Design the bottom plate of a pallet robot's hollow side leg. It closes the welded steel leg and carries running gear and electrics.

Datum: x = 0 at the drive axle, y = 0 at the leg's inner side; sizes in mm.

- Leg: x from -601.5 to 601.5, y to 216; outer corners follow a bumper backing of radius 60.
- Plate's underside 33 above ground.
- Casters at x = ±475, y = 95; their wheels sweep a 68 radius.
- Drive wheel: 150 diameter, y 115 to 165, removed outward and down.
- Gearmotor: x -40 to 255, y 19 to 99; it dips through the floor as the suspension rocks.
- Suspension pivot lugs at x = -200 bring 4.6 kN; rocker stops land at x = -310 and -90, y 99 to 111.
- Servo drive: M4 fixings at (108, 152) and (252, 152).
- Circuit board: M3 fixings at x 295 and 373, y 66 and 174.
- Wheel spray; 600 a year.

Nearly a third of this plate is openings, and what remains must tie the leg together and carry the pivot lugs. I use one 6 mm S355 plate, laser-cut, tapped and welded to the leg's walls.

Each caster gets a 146 mm hole, 5 mm clear of its swinging wheels. The drive wheel's opening is 156 × 114 mm, so the 150 mm wheel passes with 3 mm at each end. The gearmotor's opening is 323 × 91 mm. The two overlap and form one cut-out with 6 mm corner radii.

The cut-out starts at x = -78. That leaves 12 mm of plate beyond the rocker's stop at -90, and solid floor under the lugs.

The drive and board screw into threads in the plate, so nobody has to hold nuts underneath. The outer corners have a 61 mm radius, which keeps them just inside the 60 mm bumper backing.

CAD program (CadQuery, mm):

```python
"""Leg floor.

Here y is counted from the robot's centreline: the leg's inner side, the brief's y = 0, lies at y = 320. The plate's underside is z = 0.
"""

import cadquery as cq

LENGTH = 1233
WIDTH = 1102
CORNER_R = 75
BUMPER_T = 12
SKIN_X, SKIN_Y, SKIN_R = LENGTH / 2 - BUMPER_T, WIDTH / 2 - BUMPER_T, CORNER_R - BUMPER_T
SKIN_T = 3
PLATE = 6
LEG_Y = 320
WALL_X, WALL_Y = SKIN_X - SKIN_T, SKIN_Y - SKIN_T
INNER_Y = WALL_Y - PLATE
WHEEL_WELL = 82
CASTER_X = 475
CASTER_Y = 415
LEG_BOARD_AT = (334, 440)
LEG_BOARD_SCREWS = [(x, y) for x in (-39, 39) for y in (-54, 54)]
SERVO_DRIVE_AT, SERVO_DRIVE_SCREWS = (180, 472), [(-72, 0), (72, 0)]


def about(centre, points):
    return [(centre[0] + x, centre[1] + y) for x, y in points]


def patch(x0, x1, y0, y1):
    """A rectangle between four edges, as thick as the plate."""
    return (
        cq.Workplane("XY")
        .moveTo((x0 + x1) / 2, (y0 + y1) / 2)
        .rect(abs(x1 - x0), abs(y1 - y0))
        .extrude(PLATE)
    )


floor = (
    patch(-WALL_X, WALL_X, LEG_Y, WALL_Y)
    .edges("|Z and >Y")
    .fillet(SKIN_R - SKIN_T + 1)
    .pushPoints([(-CASTER_X, CASTER_Y), (CASTER_X, CASTER_Y)])
    .circle(146 / 2)
    .cutBlind(PLATE)
    .cut(patch(4 - WHEEL_WELL, WHEEL_WELL - 4, 410, INNER_Y - 6).edges("|Z").fillet(6))  # the wheel slides off its shaft and drops out here
    .cut(patch(-48, 275, 333, 424).edges("|Z").fillet(6))  # gearmotor
    .pushPoints(about(SERVO_DRIVE_AT, SERVO_DRIVE_SCREWS))
    .circle(4 / 2)
    .cutBlind(PLATE)
    .pushPoints(about(LEG_BOARD_AT, LEG_BOARD_SCREWS))
    .circle(3 / 2)
    .cutBlind(PLATE)
)

result = floor
```
